- Hides the wheel screw of a model truck; comes off again for service.
- Datum: floor of the rim's dish, on the wheel's axis, z outward, mm.
- Rim: a ring 2.2 high, 7.8 inside and 10.2 outside, with twelve crush ribs that reach 11.08 across. The dish around it is 18.8 across.
- Screw head inside: 7 across, its top at z 4.2 on the front wheels and lower on the rear ones. The front screw stands still while the cap turns. The front wheel can slide 0.2 each way along its axis, which brings the head's top to z 4.4 at most.
- The tyre's outer face is at z 6; nothing may stand beyond it.
- No load but its press fit and a knock. Indoors.
- Six per truck, 900 a year.

One cap serves all wheels if it clears the tallest screw. Its ceiling is at 4.8 mm, 0.6 mm above the front screw's head, which must not rub. With the wheel slid inward 0.4 mm is left. A ceiling at 4.5 mm would leave only 0.1 mm there, and a bridged ceiling can sag by as much. A shallow dome ends at 5.7 mm, just inside the tyre's face, and leaves 0.9 mm of material at the middle and 0.7 mm at the ceiling's edge.

It is filament printed in PLA, dome up in 0.1 mm layers. The inside narrows toward the top, so that only a 7.8 mm disc of ceiling has to be bridged.

The outside is 14 mm and the bore 11.0 mm, which crushes the rim's ribs by 0.08 mm. A 0.3 mm chamfer leads it on. The cap sits deep in the dish, where fingers can't grip it, so a notch 3 mm wide and 0.8 mm high at its foot lets a hook lift it.

CAD program (CadQuery, mm):

```python
"""Hub cap."""

import math
import cadquery as cq

PUSH = 0.2
HEAD_GAP = 0.6  # over the screw's head: the wheel's slide takes 0.2, and the bridged ceiling may sag
TYRE_W = 13
DISH = [(12.4, TYRE_W), (12.2, 11.5), (11, 10.7), (10.8, 9.2), (9.6, 8.4), (9.4, 7)]
CAP_D, CAP_H, CAP_DOME = 14, 5, 0.7
CAP_RING = (7.8, 11)
CAP_RING_H = 2.2
STUB_HEAD = (7, 3)
FRONT_HUB_L = 8

r, bore, ceiling = CAP_D / 2, CAP_RING[1] / 2, FRONT_HUB_L + PUSH + STUB_HEAD[1] + HEAD_GAP - DISH[-1][1]
top = CAP_H + CAP_DOME
dome_r = (r**2 + CAP_DOME**2) / (2 * CAP_DOME)
dome_mid = (r / 2, top - dome_r + math.sqrt(dome_r**2 - (r / 2) ** 2))

cap = (
    cq.Workplane("XZ")
    .moveTo(0, top)
    .lineTo(0, ceiling)
    .lineTo(CAP_RING[0] / 2, ceiling)
    .lineTo(bore, CAP_RING_H + 0.8)
    .lineTo(bore, 0.3)
    .lineTo(bore + 0.3, 0)
    .lineTo(r, 0)
    .lineTo(r, CAP_H)
    .threePointArc(dome_mid, (0, top))
    .close()
    .revolve(360, (0, 0), (0, 1))
)
# a hook lifts it here
cap = cap.cut(cq.Workplane("XY").box(r + 1, 3, 0.8, centered=(False, True, False)))

result = cap
```
